Each of a bicycle's two rear brake arms turns on a steel stud, and this part carries the stud on the seat stay, an 18 mm tube of 6061 whose axis runs 24 mm behind the face on which the stud's 12 mm collar beds. The stud has an M8 thread 10 mm long and takes up to 1.4 kN sideways, 12.5 mm above that face; a return spring of 2.4 mm wire puts a 5 mm tail into the part, 8.1 mm below the stud's axis, and an M3 screw from the side must be able to push the tail over to balance the two arms. It lives in road spray, and 60,000 are needed a year.

The stay is 6061, so the boss is 6061-T6 too and can be welded to it. Welding softens the block and the stay beside it, so the welded frame is solution treated, quenched and aged to bring both back to T6. A block of 14 x 22 mm bar is enough: cut off, coped to the 18 mm tube with 0.1 mm of weld gap, drilled and tapped. The cope wraps about 3 mm round the tube, which centres the block on the stay for welding; a jig must hold its height along the stay and its angle round it.

The flat face backs the stud's whole collar, so the sideways load doesn't hang on the thread alone. The first 1.5 mm of the M8 hole is opened to 8.2 mm, which lets the collar seat fully.

The block sits 3 mm low on the stud's axis, to leave about 4 mm of metal below the spring's hole. That hole is 3.6 mm for a 2.4 mm wire. The 1.2 mm of play is what the M3 screw, crossing it 3.5 mm below the face, uses to shift the spring.

The model, in CadQuery:

```python
"""Rear boss."""

import math
import cadquery as cq

WELD_GAP = 0.1
SEAT_STAY = (18, 1.8)
BOSS = (14, 22)
BOSS_H = 24
BOSS_DEPTH = 19
BOSS_DROP = 3
STUD_D = 8
STUD_RELIEF = (8.2, 1.5)
TAIL_HOLE = 3.6
BALANCE_D = 3
COIL_R = 7.5
SPRING_BEND = 3
SPRING_HOLE = math.hypot(COIL_R, SPRING_BEND)
BALANCE_Z = -3.5

cope = (
    cq.Workplane("XZ", origin=(0, 0, -BOSS_H))
    .circle(SEAT_STAY[0] / 2 + WELD_GAP)
    .extrude(BOSS[1], both=True)
)
balance = (
    cq.Workplane("YZ", origin=(0, -SPRING_HOLE, BALANCE_Z))
    .circle(BALANCE_D / 2)
    .extrude(BOSS[0], both=True)
)

boss = (
    cq.Workplane("XY")
    .box(BOSS[0], BOSS[1], BOSS_DEPTH)
    .translate((0, -BOSS_DROP, -BOSS_DEPTH / 2))
    .cut(cope)
    .faces(">Z")
    .workplane(origin=(0, 0, 0))
    .cboreHole(STUD_D, STUD_RELIEF[0], STUD_RELIEF[1])
    .pushPoints([(0, -SPRING_HOLE)])
    .hole(TAIL_HOLE)  # for the spring's tail
    .cut(balance)  # M3, for the balance screw
)

result = boss
```
